This part carries up to 5 A from a screw terminal to a circuit board. The wire is clamped against its underside. Heights are above the board, distances forward from the terminal screw's axis, in mm.
- Clamp: a cage 5 long and 2.6 wide inside, centred on the axis, pulls the wire up to height 8.9. The screw's tip bears at height 9.9, with up to 1300 N between them.
- Housing: a slot 1.9 wide and 0.96 high, centred at height 9.4, begins at distance 2.6 and ends at distance 5.1 with a flared mouth. The housing stands on the board. The part goes in from that end and must stay put before soldering.
- Board: 1.6 thick, with a 1.7 mm hole at distance 6.6.
- The screwdriver's push must not fall on the solder.
- No fault current flows here. Cubicle air reaches 55 °C.
- A relay has 26 of these, and 20,000 relays are built a year.

Blade and solder pin are one piece of brass strip, 1 mm thick, notched, parted and bent once. That leaves no joint between wire and board. Brass is enough, because only 5 A flows: 2.5 A/mm² in the 2 mm wide blade and 5 A/mm² in the pin. Tin plating helps the solder and the wire contact.

The blade runs the cage's full 5 mm, so the wire is pressed along all of it. Screw and wire squeeze it from opposite faces, and the clamping force stays out of the board.

At 2 x 1 mm the blade is 0.1 mm wider than its slot and holds itself until it is soldered. Its tip is chamfered 0.3 mm to find the flared mouth.

The leg stays 2 mm wide down to the board, then narrows to a 1 mm square pin. The two shoulders rest on the board and set the leg's height. The screwdriver's push lands 6.6 mm away from them, on the blade's free end. The housing takes it: its slot holds the blade from above and below, from distance 2.6 on, and the housing passes the push to the board. The pin measures 1.41 mm across its corners, which fits the 1.7 mm hole, and it stands 1.4 mm out below.

The part in build123d (millimetres):

```python
"""Contact.

z is the height above the board; y runs forward from the relay's rear face, with the terminal screw's axis at y = 8.3.
"""

from build123d import *

PCB = 1.6
TAIL = 3
SCREW_Y = 8.3
RAIL_BACK = 13.4
SILL = 5.3
OPENING = 3.6
CAGE_L = 5
BLADE_W = {"narrow": 2, "wide": 4}
BLADE_T = 1
BLADE_R = 1
POINT = 0.3
LEG_W = 1
BLADE_TIP, BLADE_Z, LEG_Y = SCREW_Y - CAGE_L / 2, SILL + OPENING, RAIL_BACK + BLADE_R + BLADE_T / 2
CUP_H = 18.8
BAR_Z = CUP_H + 3.5
BAR_LAP = 7
CUT = Mode.SUBTRACT


def rects(w, h, z, at=((0, 0),), r=0):
    with BuildSketch(Plane.XY.offset(z)) as sketch:
        with Locations(*at):
            RectangleRounded(w, h, r) if r else Rectangle(w, h)
    return sketch.sketch


def strip(plane, points, t, r):
    """Section of a bent strip along its middle line."""
    with BuildSketch(plane) as sketch:
        with BuildLine():
            FilletPolyline(*points, radius=r + t / 2)
        trace(line_width=t)
    return sketch.sketch


def contact_line(kind, leg_y):
    """Middle line of a contact (y, z); this part is the narrow kind."""
    z = BLADE_Z + BLADE_T / 2
    return [(BLADE_TIP, z), (leg_y, z), (leg_y, -TAIL if kind == "narrow" else -PCB - BAR_Z - BAR_LAP)]


kind = "narrow"
leg_y = LEG_Y

with BuildPart() as contact:
    extrude(strip(Plane.YZ, contact_line(kind, leg_y), BLADE_T, BLADE_R), BLADE_W[kind] / 2, both=True)
    if kind == "narrow":
        extrude(rects(2, 2, 0, [(s * (LEG_W / 2 + 1), leg_y) for s in (-1, 1)]), -TAIL, mode=CUT)
    edges = contact.edges()
    chamfer(edges.group_by(Axis.Y)[0].filter_by(Axis.Z) + edges.group_by(Axis.Z)[0].filter_by(Axis.Y), POINT)

result = contact.part
```
